- Joins a robot's forearm to the hollow reducer that rolls it. Datum: the reducer's output face, x forward.
- Output: 97 mm rim, 4 mm of it free behind the face; eight M6 threads on a 72 mm circle.
- Forearm: end face at x = 18, 144 mm across, with a 100 mm H7 bore 43 mm deep.
- The fixed housing surrounds the joint with a 149 mm bore up to x = 15. The reducer's fixed flange lies at x = −14.
- A cable tube with a 40 mm seat, 26 mm long, is pressed in from the front.
- Torque 100 N·m peak; 110 N·m of bending from forearm and tool.
- On the bench the forearm's rear is open. Afterwards a key reaches in only from the front, through the forearm.
- 300 a year.

Every face is round about one axis, so I turn the hub from 6061-T6 bar, which is light and strong enough, and drill it on the mill.

A skirt 3 mm deep centres it on the 97 mm rim. A flange of 136 × 12 mm runs inside the housing's bore with 6.5 mm to spare and meets the forearm's face, and a 100 mm spigot 38 mm long centres the forearm.

The two screw rings follow the access. Eight M6 go through the flange from behind, into the forearm, on the bench. Eight long M6 then go in from the front, with their heads sunk 9 mm, into the reducer. At about 9 kN each these hold 8 × 9,000 × 0.15 × 0.036 = 390 N·m by friction, against 100. Bending adds about 2 × 110/(8 × 0.036) = 760 N to the worst screw.

The 40 mm bore runs right through and takes the tube.

The model, in FreeCAD:

```python
"""Roll hub. The reducer's output face, the brief's x = 0, lies at x = 200 here."""

import math
import FreeCAD as App
import Part
from FreeCAD import Vector

LEAD_IN = 0.5
PLAY = 0.04
CLEARANCE = {3: 3.4, 4: 4.5, 5: 5.5, 6: 6.6, 8: 9, 10: 11, 12: 13.5, 16: 18}
COUNTERBORE = {3: 6, 4: 8, 5: 10, 6: 11, 8: 15, 10: 18, 12: 20}


def polar(r, angle):
    return r * math.cos(math.radians(angle)), r * math.sin(math.radians(angle))


def ring(r, count, start=0):
    return [polar(r, start + 360 * k / count) for k in range(count)]


def turned(profile):
    """A body of revolution about X from corners (radius, level) or (radius, level, chamfer)."""
    spots = [Vector(corner[1], corner[0], 0) for corner in profile]
    points = []
    for k, corner in enumerate(profile):
        if len(corner) > 2:
            for other in (spots[k - 1], spots[(k + 1) % len(spots)]):
                points.append(spots[k] + (other - spots[k]).normalize() * corner[2])
        else:
            points.append(spots[k])
    face = Part.Face(Part.makePolygon(points + points[:1]))
    return face.revolve(Vector(0, 0, 0), Vector(1, 0, 0), 360)


def drill(d, start, end, spots):
    """Round tools along X; a spot is (y, z)."""
    return [Part.makeCylinder(d / 2, end - start, Vector(start, y, z), Vector(1, 0, 0)) for y, z in spots]


ROLL_OUT = 200
ROLL_UNIT = dict(out_d=97)
ROOT_X = 218
ROOT_FACE = 256
ROOT_BORE = 100
HUB_FLANGE, HUB_SPIGOT = (136, 12), (106, 3)
ROOT_SCREWS = dict(size=6, spots=ring(60.5, 8, 22.5), grip=HUB_FLANGE[1])
HUB_SCREWS = dict(size=6, spots=ring(36, 8, 22.5), grip=47)
ROLL_TUBE = dict(seat=40)  # open at both ends


def roll_hub_profile():
    (flange, t), (skirt, deep) = HUB_FLANGE, HUB_SPIGOT
    bore, pilot, body = ROLL_TUBE["seat"] / 2, ROLL_UNIT["out_d"] / 2, (ROOT_BORE - PLAY) / 2
    return [
        (bore, ROLL_OUT, LEAD_IN),
        (pilot, ROLL_OUT),
        (pilot, ROLL_OUT - deep, LEAD_IN),
        (skirt / 2, ROLL_OUT - deep, LEAD_IN),
        (skirt / 2, ROOT_X - t),
        (flange / 2, ROOT_X - t, LEAD_IN),
        (flange / 2, ROOT_X, LEAD_IN),
        (body, ROOT_X),
        (body, ROOT_FACE, 1),
        (bore, ROOT_FACE, LEAD_IN),
    ]


hub = turned(roll_hub_profile())

root, head = ROOT_SCREWS, HUB_SCREWS
holes = drill(CLEARANCE[root["size"]], ROOT_X - root["grip"], ROOT_X, root["spots"])
holes += drill(CLEARANCE[head["size"]], ROLL_OUT, ROOT_FACE, head["spots"])
holes += drill(COUNTERBORE[head["size"]], ROLL_OUT + head["grip"], ROOT_FACE, head["spots"])
hub = hub.cut(holes).removeSplitter()

result = hub
Part.show(result)
```
